- The outer case of a robot's largest joint drive. It holds the motor and leads its heat away. 2,000 a year.
- Datum: the drive's output face, z = 0, with the body below it.
- Above: the reducer's steel ring, with a flange 110 mm across that ends at z −13, and under it a collar of 84 mm down to z −31.5.
- Six M5 screws on a 93 mm circle come through that flange and reach z −21. They clamp the whole drive to the robot, about 7 kN each.
- Stator: 102 mm in diameter from z −34 to −50. Its windings, 98 mm across, stand out 2 mm at each end. It is bonded in and pushes back with 6.6 N m.
- Below: a bearing shield from z −52.5, pressed in, its rim 104.04 mm in diameter, a circuit board down to z −57.6, then a screwed cap, thread 106 × 0.75.
- The drive's surroundings leave a bore of 111 mm, down to z −62.5.

All that this case holds lies on one axis, so it is turned, and only the six screw holes are drilled and tapped. 7075-T6 conducts heat well and gives strong threads. It is anodised black.

The outside is a plain 110 mm cylinder from z −13 to −62. Inside, the diameters grow downward in steps, so stator, shield, board and cap all go in from below.

At the top the ring is 13 mm thick. It takes the M5 threads, 9 mm deep for 8 mm of screw. Its bore of 83.98 mm is a light press on the reducer's collar, which centres the motor on the gear.

A shoulder at z −34 stops the stator, and a 99 mm relief above it clears the windings. The stator's bore has 0.04 mm for adhesive, and the wall round it is 4 mm. The shield's seat is 104 mm. Below it, a groove gives the thread tool its run-out, and 2 mm of wall remain outside the cap's thread.

The part in FreeCAD (millimetres):

```python
"""Housing A."""

import math
import FreeCAD as App
import Part
from FreeCAD import Vector

PRESS = 0.02
BOND = 0.04
BREAK = 0.3
PITCH = {2: 0.4, 2.5: 0.45, 3: 0.5, 4: 0.7, 5: 0.8, 6: 1, 8: 1.25}
TAP_DRILL = {2: 1.6, 2.5: 2.05, 3: 2.5, 4: 3.3, 5: 4.2, 6: 5, 8: 6.8}


def sin(degrees):
    return math.sin(math.radians(degrees))


def cos(degrees):
    return math.cos(math.radians(degrees))


def turned(profile):
    """Revolves a list of (diameter, z) about Z; a third number chamfers that corner."""
    points = [Vector(d / 2, 0, z) for d, z in chamfered(profile)]
    face = Part.Face(Part.makePolygon(points + points[:1]))
    return face.revolve(Vector(0, 0, 0), Vector(0, 0, 1), 360)


def chamfered(profile):
    points = []
    for before, (d, z, *size), after in zip(profile[-1:] + profile, profile, profile[1:] + profile):
        for other in (before, after) if size else ():
            run = math.hypot((other[0] - d) / 2, other[1] - z)
            points.append((d + (other[0] - d) * size[0] / run, z + (other[1] - z) * size[0] / run))
        points += [] if size else [(d, z)]
    return points


def tapped(part, face_z, spots, d, depth):
    core, floor = TAP_DRILL[d], depth + 2 * PITCH[d]
    blind = [(0, 0), (d, 0), (d, -depth), (core, -depth), (core, -floor), (0, -floor - 0.3 * core)]
    tool = turned(blind)
    return part.cut([tool.translated(Vector(x, y, face_z)) for x, y in spots])


def circle(d, count, first=0):
    return [(d / 2 * cos(first + k * 360 / count), d / 2 * sin(first + k * 360 / count)) for k in range(count)]


# Drive A
d = 110
length = 62
seat = 8
mount = 5
mounts = 6
mount_circle = 93
mount_screw = 20
cross = (60, 76, 8)
rows = 1
gear = 84
gear_length = 20
stator = 102
motor_length = 20
shield = 104
thread = 106

GAP = 1
LIP = 2.5
CAP_FLANGE = 1.5
SHIELD_WALL = 2
BOARD_LIFT = 1.5
BOARD = 1.6
RELIEF = 1.6

# Where each part of a drive begins, counted down from the output face.
z_flange = -GAP - seat - CAP_FLANGE
z_case = z_flange - mount / 2
z_gear = -GAP - LIP - rows * cross[2]
z_motor = z_gear - gear_length - 0.5
z_shield = z_motor - motor_length - 0.5
z_board = z_shield - SHIELD_WALL - BOARD_LIFT
z_cap = z_board - BOARD

bore = gear - PRESS
stator_bore = stator + BOND
housing_profile = [
    (bore, z_case, BREAK), (d, z_case, BREAK), (d, -length, BREAK),
    (thread, -length), (thread, z_cap - RELIEF), (thread + 0.4, z_cap - RELIEF), (thread + 0.4, z_cap), (shield, z_cap),
    (shield, z_shield), (stator_bore, z_shield, BREAK), (stator_bore, z_motor - 2),
    (stator - 3, z_motor - 2), (stator - 3, z_motor + 2), (bore, z_motor + 2),
]
mount_spots = circle(mount_circle, mounts, 180 / mounts)

part = turned(housing_profile)
part = tapped(part, z_case, mount_spots, mount, mount_screw + GAP + z_case + 1)

result = part
Part.show(result)
```
